This is the floor of a small camera quadcopter. Four arms bolt onto its top face. Datum: frame centre, x toward the tail, y across.

- Arm screws, M3, at (±26.5, ±18.5) and (±35.5, ±10). They also locate the arms, whose motors are about 82 mm away. Screws enter from below.
- Each arm brings 17 N at 74 mm from its clamp, whose outer edge runs from (39.8, 19.2) to (29.9, 24.8) and mirrored.
- Circuit boards: 30.5 mm square M3 and 20 mm square M2, centred at x 0 and x 61.5.
- End posts, M3, at (-72.5, ±16) and (87, ±9.5).
- A 20 mm wide camera tilts about an axis at x -81.3, 11 mm above the top face. Its rear edge swings at 13.2 mm radius.
- Camera side plates pass through: tabs 7 x 2.5 mm, centred at x -79, inner faces 20.1 mm apart.
- A 2 mm bumper lies under each end, on the end posts' screws. The tabs stand in 2.7 mm wide slots in the nose bumper.
- A strap threads through two slots, 9.2 x 2.4 mm, at (0, ±6.3).
- Wires cross the edges. Low mass matters.
- 3,000 a year.

Everything bolts to flat faces, so this is a routed sheet: 2.5 mm phenolic laminate, light and stiff, with no tooling to pay for.

The arm holes are 3.05 mm, because slack here is multiplied at the motors. They have 0.3 mm lead-ins on the underside, where the screws enter. The other M3 holes only fasten, so they are 3.2 mm, and the M2 holes are 2.2 mm.

The outline flares to about 25 mm from the centre line at each arm, so that the arm is backed right out to the edge of its clamp. Between the arms it narrows, and windows take out more mass.

The nose is notched 20.1 mm wide for the camera, back to x -74, where the swinging edge crosses the top face. From x -84 back the notch widens to 26 mm, which lets the side plates' tabs through with room to spare. The rims are chamfered 0.4 mm on both faces to spare the wires.

The part in CadQuery (millimetres):

```python
"""Bottom plate."""

import math
import cadquery as cq

PLATE_T = 2.5
PLATE_CHAMFER = 0.4
M3_HOLE = 3.2
M2_HOLE = 2.2
ROOT_HOLE, LEAD_IN = 3.05, 0.3       # the arm screws are the arms' dowels as well
STACK, MINI_STACK, REAR_BAY_X = 30.5, 20, 61.5      # 30.5 x 30.5 M3 and 20 x 20 M2 board patterns
ROOT_INNER, ROOT_OUTER = (35.5, 10), (26.5, 18.5)   # the two screws of the rear arm; the front arm mirrors them
NOSE_POST, TAIL_POST = (-72.5, 16), (87, 9.5)
FRONT_POST, FRONT_NUT = (-ROOT_INNER[0], ROOT_INNER[1]), (-ROOT_OUTER[0], ROOT_OUTER[1])
REAR_POST, REAR_NUT = ROOT_OUTER, ROOT_INNER
CAMERA_W, CAMERA_PLAY = 20, 0.1      # HD camera, 20 mm wide, M2 side screws
CAMERA_Y = (CAMERA_W + CAMERA_PLAY + PLATE_T) / 2
CAMERA_PIVOT = (-81.3, 11)
CAMERA_SWING = 13.2                  # room round the pivot for the camera's rear lower edge
TAB_PLAY = 0.2
TAB_SLOT_W = PLATE_T + TAB_PLAY
TAB_SLOT_Y = CAMERA_Y + TAB_PLAY / 2                        # slots in the nose bumper below; the camera's screws draw the plates onto their inner flanks
SWING_X = CAMERA_PIVOT[0] + math.sqrt(CAMERA_SWING ** 2 - CAMERA_PIVOT[1] ** 2)
BUMPER_FLOAT = 0.25                  # the tabs pass the deck wherever the nose bumper sits on its screws
SWING_Y, REBATE_X, REBATE_Y = CAMERA_Y - PLATE_T / 2, -84, TAB_SLOT_Y + TAB_SLOT_W / 2 + BUMPER_FLOAT
CAMERA_NOTCH = [(SWING_X, REBATE_Y, 1.5), (REBATE_X, REBATE_Y, 1.5), (REBATE_X, SWING_Y, 0.8)]      # for the tilted camera and the tabs
BOTTOM_NOSE = [*CAMERA_NOTCH, (-87.5, SWING_Y, 1.2), (-86.8, 16.3, 7), (-79, 19.3, 12), (-71.3, 19.9, 3), (-66.5, 15.3, 3)]
BOTTOM_WAIST = [(41, 16.8, 2), (39.5, 19.5, 2), (29, 25.8, 3), (19, 19.3, 4), (12.5, 19, 2), (10.3, 17, 2)]
BOTTOM_TAIL = [(48, 18.2, 3), (54.5, 11.7, 4), (68.5, 11.3, 4), (76.3, 19.2, 3), (81.5, 14.7, 2), (90.3, 12.6, 2),
               (92, 7, 1.5), (88.5, 0, 4)]
BOTTOM_WINDOWS = [[(-69.7, 1.6, 1.2), (-60, 1.6, 1.2), (-62.1, 8.8, 1.5), (-68.7, 8.6, 1.5)],
                  [(-57.2, 1.6, 1.2), (-41.6, 1.6, 1), (-46.8, 9.8, 2), (-59, 9.1, 1)],
                  [(43.5, 1.6, 1.2), (55.5, 1.6, 1.2), (58.3, 7.4, 1), (45.5, 7.4, 1.5)],
                  [(58.8, 1.6, 1), (67, 1.6, 1.2), (67, 7.2, 1.5), (60.8, 7.2, 2)]]
STACK_WINDOW = [(24.6, 3.8, 1.5), (20.2, 10.3, 2), (9, 5.7, 1.5), (12.4, 1.4, 2)]
TAIL_WINDOW = [(70, 0, 3), (72, 5.8, 2), (83, 5.3, 2)]
STRAP_SLOT_L, STRAP_SLOT_W, STRAP_SLOT_Y = 9.2, 2.4, 6.3


def pair(*spots):
    """Each spot and its image across the centre line."""
    return [(x, side * y) for x, y in spots for side in (1, -1)]


def square(pitch, x=0):
    return pair((x - pitch / 2, pitch / 2), (x + pitch / 2, pitch / 2))


def flipped(corners, sx=1, sy=1):
    return [(sx * x, sy * y, r) for x, y, r in corners]


def whole(half):
    """The corners of one side, and back along the other."""
    return half + flipped([c for c in reversed(half) if c[1]], sy=-1)


def outline(corners):
    """A flat shape from its corners, each rounded to its own radius."""
    points = [cq.Vector(x, y) for x, y, _ in corners]
    arcs = []
    for i, (point, corner) in enumerate(zip(points, corners)):
        back = (points[i - 1] - point).normalized()
        ahead = (points[(i + 1) % len(points)] - point).normalized()
        setback = corner[2] / math.tan(back.getAngle(ahead) / 2)
        start, end = point + back * setback, point + ahead * setback
        arcs.append(((start.x, start.y), (end.x, end.y)))

    shape = cq.Workplane("XY").moveTo(*arcs[-1][1])
    for start, end in arcs:
        shape = shape.lineTo(*start).tangentArcPoint(end, relative=False)
    return shape.close()


half = BOTTOM_NOSE + flipped(BOTTOM_WAIST, sx=-1) + BOTTOM_WAIST[::-1] + BOTTOM_TAIL
plate = outline(whole(half)).extrude(PLATE_T)
plate = plate.faces("<Z or >Z").edges().chamfer(PLATE_CHAMFER)

for corners in BOTTOM_WINDOWS + [STACK_WINDOW, flipped(STACK_WINDOW, sx=-1)]:
    plate = plate.cut(outline(corners).extrude(PLATE_T))
    plate = plate.cut(outline(flipped(corners, sy=-1)).extrude(PLATE_T))
plate = plate.cut(outline(whole(TAIL_WINDOW)).extrude(PLATE_T))

plate = (
    plate.faces(">Z").workplane(origin=(0, 0, 0))
    .pushPoints(pair((0, STRAP_SLOT_Y)))
    .slot2D(STRAP_SLOT_L, STRAP_SLOT_W)
    .cutThruAll()
    .pushPoints(pair(NOSE_POST, TAIL_POST) + square(STACK) + square(STACK, REAR_BAY_X))
    .hole(M3_HOLE)
    .pushPoints(square(MINI_STACK) + square(MINI_STACK, REAR_BAY_X))
    .hole(M2_HOLE)
)
plate = (
    plate.faces("<Z").workplane(origin=(0, 0, 0))
    .pushPoints(pair(FRONT_POST, FRONT_NUT, REAR_POST, REAR_NUT))
    .cskHole(ROOT_HOLE, ROOT_HOLE + 2 * LEAD_IN, 90)
)

result = plate
```
